- Closes the front of a submersible pump's motor, carries the front bearing and supports the wet end's bracket.
- Datum: the flat front face, on which the bracket sits. Depths run into the motor.
- Shell: its end is 5 mm deep, 127 mm outside, 123 mm bore.
- Bearing: 32 × 10 mm, front face 5 mm deep, pushed forward with 50 N. A 12 mm shaft passes through.
- Bracket: 36 mm centring hole in a 4 mm floor. M4 screws at 0°, 90°, 180° and 270° on a 54 mm circle reach 7.5 mm deep. A 72 × 2 mm O-ring seals on the face.
- A 20 mm hub turns 1 mm in front of the face.
- Four M4 through bolts at 45° to those screws, on a 113 mm circle, pull 1,250 N each.
- Winding parts begin 23 mm deep.
- The same blank must also serve the rear end, with an M4 earth screw 51 mm above the axis.
- Resin is cast outside. 4,000 front shields a year.

Bearing, shell and bracket must share one axis, so one part carries all three fits. It is die-cast in A380 with 0.5 mm of stock and turned where it fits. Using the casting at both ends means 8,000 a year from one die. That is why this end has an unused earth boss.

- **Fits:** a 122.95 mm spigot, 5 mm long, enters the shell. A 35.95 mm pilot, 3 mm long, centres the bracket. The pilot is hollow, so the turning hub has room.
- **Bearing seat:** 32 mm bore. Its floor takes the 50 N on the outer ring only, because a recess clears the inner one.
- **Plate:** 3.5 mm thick, with four ribs from hub to rim.
- **Through-bolt bosses:** 8 mm thick from the front face and joined to the rim, since the bolts pull inside the line where the shell supports it.
- **Bracket screw holes:** 9.5 mm deep, where bosses make the plate 15 mm thick. They stay blind, so they open no path into the motor.

CAD program (FreeCAD, mm):

```python
"""Front shield."""

import math
import FreeCAD as App
import Part
from FreeCAD import Vector

M4 = 4
M4_CLEAR = 4.5
PILOT_D, PILOT_L, MOUNT_CIRCLE = 36, 3, 54
STOCK = 0.5  # on the machined faces of die castings
MOTOR_D = 127
SHELL_BORE = 123
SHIELD_T, SHIELD_RIM, SHIELD_SPIGOT, SHIELD_HUB_L, SEAT_FLOOR = 3.5, 5, 5, 17, 5
SPIGOT_PLAY, SHAFT_HOLE, TAP_DEPTH = 0.05, 14, 9.5
BOLT_CIRCLE = 113
BOLT_BOSS_L = 8
EARTH_R = 51
BEARING_D = 32
Z = Vector(0, 0, 1)


def circle_of(diameter, angles):
    turns = [App.Rotation(Z, a) for a in angles]
    return [App.Placement(turn.multVec(Vector(diameter / 2, 0, 0)), turn) for turn in turns]


BOLT_PLACES = circle_of(BOLT_CIRCLE, range(45, 360, 90))
MOUNT_PLACES = circle_of(MOUNT_CIRCLE, range(0, 360, 90))
EARTH_PLACE = App.Placement(Vector(0, EARTH_R, 0), App.Rotation())


def at(places, shape):
    return [shape.transformed(place.toMatrix()) for place in places]


def outline(*corners):
    """A face on XZ through corners (u, v) or (u, v, radius); the last corner is sharp."""
    points = [Vector(c[0], 0, c[1]) for c in corners]
    edges = []
    here = points[-1]
    for i, corner in enumerate(corners):
        point = points[i]
        if len(corner) == 2:
            edges.append(Part.LineSegment(here, point).toShape())
            here = point
            continue
        radius = corner[2]
        back = (points[i - 1] - point).normalize()
        ahead = (points[i + 1] - point).normalize()
        half = back.getAngle(ahead) / 2
        reach = radius / math.tan(half)
        start, end = point + back * reach, point + ahead * reach
        middle = point + (back + ahead).normalize() * (radius / math.sin(half) - radius)
        edges.append(Part.LineSegment(here, start).toShape())
        edges.append(Part.Arc(start, middle, end).toShape())
        here = end
    return Part.Face(Part.Wire(edges))


def turned(*corners):
    """A solid of revolution through corners (r, z) or (r, z, radius)."""
    return outline(*corners).revolve(Vector(0, 0, 0), Z, 360)


def ribs(r0, r1, count, z0, width0, z1, width1):
    """Drafted radial ribs from r0 to r1."""
    section = Part.makePolygon([Vector(r0, -width0 / 2, z0), Vector(r0, width0 / 2, z0), Vector(r0, width1 / 2, z1),
                                Vector(r0, -width1 / 2, z1), Vector(r0, -width0 / 2, z0)])
    rib = Part.Face(section).extrude(Vector(r1 - r0, 0, 0))
    return [rib.rotated(Vector(0, 0, 0), Z, 360 * k / count) for k in range(count)]


def shield_casting():
    """One die serves both ends of the motor; z points inward from the outer face"""
    rim, spigot, top = MOTOR_D / 2 + STOCK, SHELL_BORE / 2 + STOCK, SHIELD_RIM + SHIELD_SPIGOT
    seat, pilot, hub = BEARING_D / 2 - STOCK, PILOT_D / 2 + STOCK, BEARING_D / 2 + 3.5
    casting = turned((0, 0), (13.5, 0, 1), (14, -PILOT_L), (pilot - 0.1, -PILOT_L), (pilot + 0.1, -STOCK, 0.8), (rim - 0.1, -STOCK),
                     (rim + 0.15, SHIELD_RIM + STOCK), (spigot + 0.1, SHIELD_RIM + STOCK, 0.8), (spigot - 0.1, top), (spigot - 3, top),
                     (spigot - 3.5, SHIELD_T, 1), (hub + 0.6, SHIELD_T, 1), (hub, SHIELD_HUB_L), (seat + 0.25, SHIELD_HUB_L),
                     (seat - 0.35, SEAT_FLOOR + STOCK, 0.8), (12.5, SEAT_FLOOR + STOCK), (12, 3, 1), (0, 3))
    added = ribs(hub - 1, spigot - 2, 4, 2, 3.6, top - 1, 2.8)
    added += at(MOUNT_PLACES + [EARTH_PLACE], turned((0, 2), (4.6, 2), (4, 15, 1), (0, 15)))
    # they carry the bolts' pull into the rim
    added += at(BOLT_PLACES, turned((0, 2), (4.6, 2), (4.3, BOLT_BOSS_L), (0, BOLT_BOSS_L)))
    return casting.multiFuse(added).removeSplitter()


def through_hole(radius):
    return Part.makeCylinder(radius, PILOT_L + SHIELD_HUB_L, Vector(0, 0, -PILOT_L))


def shield_turned():
    spigot, pilot, top = (SHELL_BORE - SPIGOT_PLAY) / 2, (PILOT_D - SPIGOT_PLAY) / 2, SHIELD_RIM + SHIELD_SPIGOT
    shield = shield_casting()
    shield = shield.common(turned(
        (0, -PILOT_L), (pilot - 0.5, -PILOT_L), (pilot, 0.5 - PILOT_L), (pilot, 0), (MOTOR_D / 2, 0), (MOTOR_D / 2, SHIELD_RIM),
        (spigot, SHIELD_RIM), (spigot, top - 0.5), (spigot - 1, top + 0.5), (spigot - 1, 20), (0, 20)))
    shield = shield.cut(turned((0, SEAT_FLOOR), (BEARING_D / 2, SEAT_FLOOR), (BEARING_D / 2, SHIELD_HUB_L - 0.5),
                               (BEARING_D / 2 + 0.5, SHIELD_HUB_L), (0, SHIELD_HUB_L)))
    return shield.cut(at(BOLT_PLACES, through_hole(M4_CLEAR / 2)))


shield = shield_turned()
shield = shield.cut(through_hole(SHAFT_HOLE / 2))
shield = shield.cut(at(MOUNT_PLACES, Part.makeCylinder(M4 / 2, TAP_DEPTH)))

result = shield.removeSplitter()
Part.show(result)
```
